To change the tail blades' pitch, a sleeve slides 8.8 mm either way along a spinning 5 mm steel shaft and turns with it at 10,150 rpm. Take the inner face of its bearing pair as zero. Two 7 x 11 x 3 ball bearings fill 0 to 6 mm and receive a push or pull of about 60 N from a ring that stands still. A 0.5 mm shim follows, then a yoke from 6.5 to 11.5 mm with a 6.97 mm bore, which passes the motion on. In the middle of the travel the gearcase is 11.5 mm away on the inner side, where the shaft's bearing stands 0.2 mm out of it, and the rotor hub is 20.5 mm away on the outer side. Exhaust oil reaches it. We build 400 a year.

This is a bush that rubs on a steel shaft, so it is turned from brass, which runs well on steel with little oil. The 5.05 mm bore leaves 0.05 mm of play. Under the yoke the press fit squeezes the thin wall in by 0.01 to 0.02 mm, so about 0.03 mm stays there, and the sleeve still slides. The guided length is 12.5 mm, two and a half times the shaft's diameter, which helps it slide without cocking.

The outside is 7 mm, set by the bearings, and leaves a wall of just under 1 mm. At the inner end a shoulder 8.4 mm across and 1 mm thick holds the bearings' inner rings. At the outer end the yoke is pressed on with 0.03 mm of interference and shuts in bearings and shim, so no nut or clip is needed.

The sleeve ends flush with the yoke at 11.5 mm. At full travel that leaves 0.2 mm to the rotor hub, and the shoulder stays 1.7 mm clear of the gearcase and 1.5 mm clear of the bearing in it.

The model, in CadQuery:

```python
"""Slider. Its z axis is the shaft's and points to the rotor hub; the inner face of the bearing pair, the brief's zero, lies at z = 25."""

import cadquery as cq

TAIL_SHAFT_D = 5
SLIDER_BEARING = (7, 11, 3, 12.2, 0.6)
SHIM = 0.5
CRANK_Y = 28
RING_W = 2 * SLIDER_BEARING[2]
YOKE_Y = CRANK_Y + RING_W / 2 + SHIM
YOKE_L = 5

bottom = CRANK_Y - RING_W / 2 - 1
top = YOKE_Y + YOKE_L

collar = cq.Workplane("XY", origin=(0, 0, bottom)).circle(8.4 / 2).extrude(1).edges("%CIRCLE").chamfer(0.2)

sleeve = (
    cq.Workplane("XY", origin=(0, 0, bottom))
    .circle(SLIDER_BEARING[0] / 2)
    .extrude(top - bottom)
    .faces(">Z")
    .edges()
    .chamfer(0.2)
)

result = collar.union(sleeve).faces(">Z").workplane(origin=(0, 0, top)).hole(TAIL_SHAFT_D + 0.05)
```
